A micropipette's dial must click at every 0.01 µL and hold its setting. This part does that and closes the top of the counter. Sizes in mm, heights from the counter frame's top face, x towards the back.

- Counter wheel: top face at -0.2, with ten notches, 0.3 deep and 1 in radius, 5.55 from the axis. Its 7.8 hub passes up through this part.
- The dial may take 30 N mm in all, of which about 4 is friction elsewhere.
- Frame: three hexagonal holes, 1.15 across flats and 3 deep, at (-8.1, 0) and (6.9, ±5.2).
- Pinions, 3.6 across at the core, end at -3.55 and must not climb. Their 1.5 pin, at x = 8.3, ends at 1.5 and needs steadying.
- Handle: 16.3 wide inside, front wall at x = -9.5; ejector bar at 10.9. Its seat comes down to 1.6, around an open 16.2 bore.
- 50,000 a year.

One flat POM moulding, 1.6 mm thick, serves as both cover and spring. POM recovers well from repeated bending and slides easily over the notches.

Two curved arms carry a bump each. They lie opposite each other, so their push does not tip the wheel. From root to bump an arm is 5.55 × 2.0 rad = 11 mm long. It is bent 0.25 mm in a notch, which holds the setting without rattle, and 0.55 mm on a crest. The strain there is 3 × 1.6 × 0.55/(2 × 11²) = 1.1%. By estimate a click takes 12 to 17 N mm, still to be tested.

Three 1.2 mm pegs press into the frame's holes. The handle's seat then lands on the rim, so the pegs need not resist the arms' thrust.

A boss reaches down to 0.15 mm above the pinions and keeps them in place. Its tapered hole closes to 1.5 mm and steadies the pin.

CAD program (FreeCAD, mm):

```python
"""Click spring. It closes the counter. The bumps on its two arms press down into the drive ring's notches."""

import FreeCAD as App
import Part
from FreeCAD import Vector
from math import radians, sqrt, tan

DRAFT = 0.6
TAPER = tan(radians(DRAFT))
PLAY = 0.2
FOOT = 102.5
BARREL_X, BARREL_R, HALF_WIDTH, FACET = -0.5, 11.2, 10.3, radians(17)
WALL = 1.6
COUNTER_SEAT = 155.4
RING_Z = 137.4
RING_PITCH = 5.4
MODULE = 0.6
RING_TEETH = 20
PINION_TEETH = 8
PINION_ROOT = 1.8
PIN_X = MODULE * (RING_TEETH + PINION_TEETH) / 2 - 0.1  # closer by the play that the teeth push open
PIN_D = 1.5
PINION_Z = RING_Z + 2.1
HUB_R = 3.9
NOTCH_DEPTH = 0.3
BUMP_R = 0.8
PRELOAD = 0.25
CLICK_T = 1.6
BUMP_AT, ARM_ANGLE, ARM_R, ARM_W, SLIT = 36, 125, 5.55, 1.5, 0.8
PEGS = [(-8.1, 0), (6.9, 5.2), (6.9, -5.2)]
PEG_D = 1.2
PEG_L = 2.5
FRAME_REAR = 12.6
FRAME_PLAY = 0.1
CLICK_Z = COUNTER_SEAT - CLICK_T
TRACK_Z = CLICK_Z - PLAY
ORIGIN, UP = Vector(0, 0, 0), Vector(0, 0, 1)


def outline(inset, rear):
    """The handle's section: round front, flat sides, two facets and a bowed back at x = rear."""
    r, w, bow = BARREL_R - inset, HALF_WIDTH - inset, 1.1 - 0.2 * inset
    front = BARREL_X - sqrt(r * r - w * w)
    crease = BARREL_X + sqrt(BARREL_R**2 - HALF_WIDTH**2) - inset * tan(FACET / 2)
    y = w - (rear - bow - crease) * tan(FACET)
    a, b, c = Vector(front, -w, 0), Vector(crease, -w, 0), Vector(rear - bow, -y, 0)
    d, e, f = Vector(rear - bow, y, 0), Vector(crease, w, 0), Vector(front, w, 0)
    edges = [
        Part.Arc(f, Vector(BARREL_X - r, 0, 0), a).toShape(),
        Part.LineSegment(a, b).toShape(),
        Part.LineSegment(b, c).toShape(),
        Part.Arc(c, Vector(rear, 0, 0), d).toShape(),
        Part.LineSegment(d, e).toShape(),
        Part.LineSegment(e, f).toShape(),
    ]
    return Part.Face(Part.Wire(edges))


def wall_at(z):
    return WALL + (z - FOOT) * TAPER


def room(z, gap, rear):
    """The section inside the handle's lower half, less a gap."""
    inset = wall_at(z) + gap
    return outline(inset, rear - inset)


def sector(radius, start, angle):
    """A slice of a disc as thick as the spring."""
    return Part.makeCylinder(radius, CLICK_T, ORIGIN, UP, angle).rotated(ORIGIN, UP, start)


slit, tip, boss = ARM_R + ARM_W / 2 + SLIT, BUMP_AT - 10, CLICK_Z - PINION_Z - 2 * RING_PITCH - 0.1

spring = room(COUNTER_SEAT, FRAME_PLAY, FRAME_REAR).extrude(Vector(0, 0, CLICK_T))
upright = [e for e in spring.Edges if abs(e.CenterOfMass.z - CLICK_T / 2) < 0.01]
upright.sort(key=lambda e: e.CenterOfMass.x)
spring = spring.makeFillet(1, upright[-2:])
spring = spring.cut(Part.makeCylinder(HUB_R + PLAY, CLICK_T))

# this boss holds the pinions down and steadies their pin
base = Vector(PIN_X, 0, -boss)
spring = spring.fuse(Part.makeCone(PINION_ROOT - 0.2, PINION_ROOT - 0.1, boss, base))
spring = spring.cut(Part.makeCone(PIN_D / 2 + 0.1, PIN_D / 2, boss + CLICK_T, base))

lead = 12
for side in (0, 180):
    spring = spring.cut(sector(slit, side + tip - lead, ARM_ANGLE + lead))

added = []
bump_z = TRACK_Z - CLICK_Z - NOTCH_DEPTH - PRELOAD + BUMP_R
bump_l = ARM_W - 0.2
for side in (0, 180):
    arm = sector(ARM_R + ARM_W / 2, side + tip, ARM_ANGLE)
    added.append(arm.cut(Part.makeCylinder(ARM_R - ARM_W / 2, CLICK_T)))
    bump = Part.makeCylinder(BUMP_R, bump_l, Vector(ARM_R - bump_l / 2, 0, bump_z), Vector(1, 0, 0))
    added.append(bump.rotated(ORIGIN, UP, side + BUMP_AT))
for x, y in PEGS:
    added.append(Part.makeCylinder(PEG_D / 2, PEG_L, Vector(x, y, -PEG_L)))

result = spring.multiFuse(added).removeSplitter()
Part.show(result)
```
